One thruster of a small floating robot turns anticlockwise, seen from astern, to drive ahead. It needs its propeller.

Datum is the motor's aft face, 23 mm across. From it stands a spigot, 6 mm in diameter and 12 mm long, followed by an M4 stud. The face has two M2 threads on a 15 mm circle. A spinner, 10 mm across, screws on the stud and seats 14 mm from the face. The surrounding duct has a 48 mm bore and ends 22 mm aft of the face.

It turns at 6,000 rpm in sewage with grit and soft debris, and is often reversed. The motor's peak is 0.13 N m, with 23 N of thrust. Twenty a year.

Thrust both ways and a confined bore lead to four broad blades with rounded edges, alike ahead and astern. The diameter is 46.8 mm, for 0.6 mm of tip clearance. The pitch is 55 mm, left-handed.

The blades thin from 1.8 mm near the hub to 1 mm towards the tip. At peak each carries about 5.8 N. Taken at 70% of the radius, that bends the 12 × 1.8 mm root with some 42 N mm, about 7 MPa, which PA12 bears.

The hub tapers from the motor's 23 mm to the spinner's 10 mm, so the flow meets no step. Its 6.2 mm bore centres on the spigot. Two M2 screws carry the torque: 0.13 N m over two 7.5 mm radii is 8.7 N each. Their heads sit in counterbores 2 mm above the seat. The spinner clamps the hub's end.

Printing it with the axis upright needs no mould for 20 pieces.

The model, in build123d:

```python
"""Left-hand propeller."""

import math
from build123d import *

CLEAR = {2: 2.4, 3: 3.4, 4: 4.5, 5: 5.5, 6: 6.6}
PAN_SEAT_D = 4.4  # counterbore for an M2 pan head
POD_D = 23
POD_SCREW_R = 7.5
PROP_Z, PROP_HUB_L, PROP_D, PROP_PITCH, BLADES, PROP_SEAT = 3, 14, 46.8, 55, 4, 2
BLADE_ROWS = [(4, 9, 1.8), (9, 12, 1.8), (14, 15.5, 1.5), (19, 18, 1.2), (24, 15, 1)]  # radius, chord, thickness
SPIGOT_D = 6
SPIGOT_TOP = 15
SPINNER_D = 10
LOW = (Align.CENTER, Align.CENTER, Align.MIN)


def sin(angle):
    return math.sin(math.radians(angle))


def cos(angle):
    return math.cos(math.radians(angle))


def polar(r, angle):
    return r * cos(angle), r * sin(angle)


def circle_of(d, count, phase=0):
    return [polar(d / 2, phase + k * 360 / count) for k in range(count)]


def half_section(*points):
    """A closed outline of (radius, height), to be revolved about z."""
    with BuildSketch(Plane.XZ) as outline:
        Polygon(*points, align=None)
    return outline.sketch


POD_SCREWS = circle_of(2 * POD_SCREW_R, 2, 180)
hand = -1

middle = PROP_HUB_L / 2 - 1
with BuildPart() as blade:
    for r, chord, thick in BLADE_ROWS:
        with BuildSketch(Plane.YZ.offset(r)), Locations((0, middle)):
            SlotOverall(chord, thick, rotation=hand * math.degrees(math.atan2(PROP_PITCH, 2 * math.pi * max(r, 8))))
    loft()
    Cylinder(PROP_D / 2, PROP_HUB_L, align=LOW, mode=Mode.INTERSECT)
with BuildPart() as prop:
    revolve(half_section((0, 0), (POD_D / 2, 0), (POD_D / 2, 1), (SPINNER_D / 2, PROP_HUB_L), (0, PROP_HUB_L)), Axis.Z)
    with PolarLocations(0, BLADES, 180 / BLADES):
        add(blade.part)
    Hole(CLEAR[4] / 2)
    Cylinder((SPIGOT_D + 0.2) / 2, SPIGOT_TOP - PROP_Z + 0.5, align=LOW, mode=Mode.SUBTRACT)
    with Locations(*POD_SCREWS):
        Hole(CLEAR[2] / 2)
    with Locations(*[(x, y, PROP_SEAT) for x, y in POD_SCREWS]):
        Cylinder(PAN_SEAT_D / 2, PROP_HUB_L, align=LOW, mode=Mode.SUBTRACT)

result = prop.part
```
